A prosthetic thumb turns about a bronze worm wheel that is held still between two cheeks. The thumb's aluminium frame runs on the wheel's journals and needs a bearing on each side, 120 a year.

- Journals: 7.9 mm, bronze, on both sides of a wheel 5 mm wide and 13.4 mm across.
- Frame: 12.4 mm wide, with a 13.5 mm bore through which the wheel is fitted.
- Cheeks: inner faces 16.6 mm apart. The thumb must not wander between them.
- The thumb's nylon shell, 16 mm wide, should be centred on the same bearing.
- Load: up to 280 N on each bearing in a hard pinch, over 60° of slow travel.

The wheel has to pass through the frame's bore, so the bearing fills the whole step from 13.5 mm down to the 7.9 mm journal. A flanged bush does that in one piece. As the journals are bronze, the bush is stainless steel; 303 turns cleanly, and everything is finished in one chucking.

The outside is 13.54 mm, a press fit of 0.04 mm. The bush goes 2.8 mm deep and stays 0.9 mm short of the wheel. Its flange is 14.4 mm across and 2 mm thick, and has three uses: it stops the bush at the right depth, it centres the nylon shell, and it ends 0.1 mm from the cheek, so the thumb moves sideways by 0.1 mm at most each way.

The bore is 7.93 mm and runs through the flange as well, 4.8 mm in all. 280 N on 7.9 × 4.8 mm is 7 MPa, low enough for slow, greased travel.

CAD program (build123d, mm):

```python
"""Wheel bush."""

from math import acos, sin, tan
from build123d import *

ADD = Mode.ADD
RUN = 0.03
JOURNAL_D = 7.9
WHEEL_BORE, WHEEL_BUSH_L, WHEEL_FLANGE, WHEEL_PRESS = 13.5, 2.8, (14.4, 2), 0.04


def outline(corners):
    """A closed sketch through (u, v) or (u, v, corner radius)."""
    runs = []
    for before, corner, after in zip(corners[-1:] + corners[:-1], corners, corners[1:] + corners[:1]):
        at = Vector(corner[:2])
        if len(corner) == 2:
            runs.append([at])
            continue
        a, b = ((Vector(p[:2]) - at).normalized() for p in (before, after))
        half, r = acos(a.dot(b)) / 2, corner[2]
        runs.append([at + a * (r / tan(half)), at + (a + b).normalized() * (r / sin(half) - r), at + b * (r / tan(half))])
    with BuildSketch() as sketch:
        with BuildLine():
            for run, following in zip(runs, runs[1:] + runs[:1]):
                if len(run) == 3:
                    ThreePointArc(*run)
                Line(run[-1], following[0])
        make_face()
    return sketch.sketch.face()


def turn(profile, mode=ADD):
    """Revolves (radius, z) corners about z."""
    revolve(Plane.XZ * outline(profile), Axis.Z, mode=mode)


outside = WHEEL_BORE + WHEEL_PRESS
inside = JOURNAL_D + RUN
length = WHEEL_BUSH_L
flange = WHEEL_FLANGE

r, (across, thick) = outside / 2, flange
with BuildPart() as part:
    turn([(inside / 2, -thick), (across / 2, -thick), (across / 2, 0), (r, 0), (r, length - 0.2), (r - 0.2, length), (inside / 2, length)])

result = part.part
```
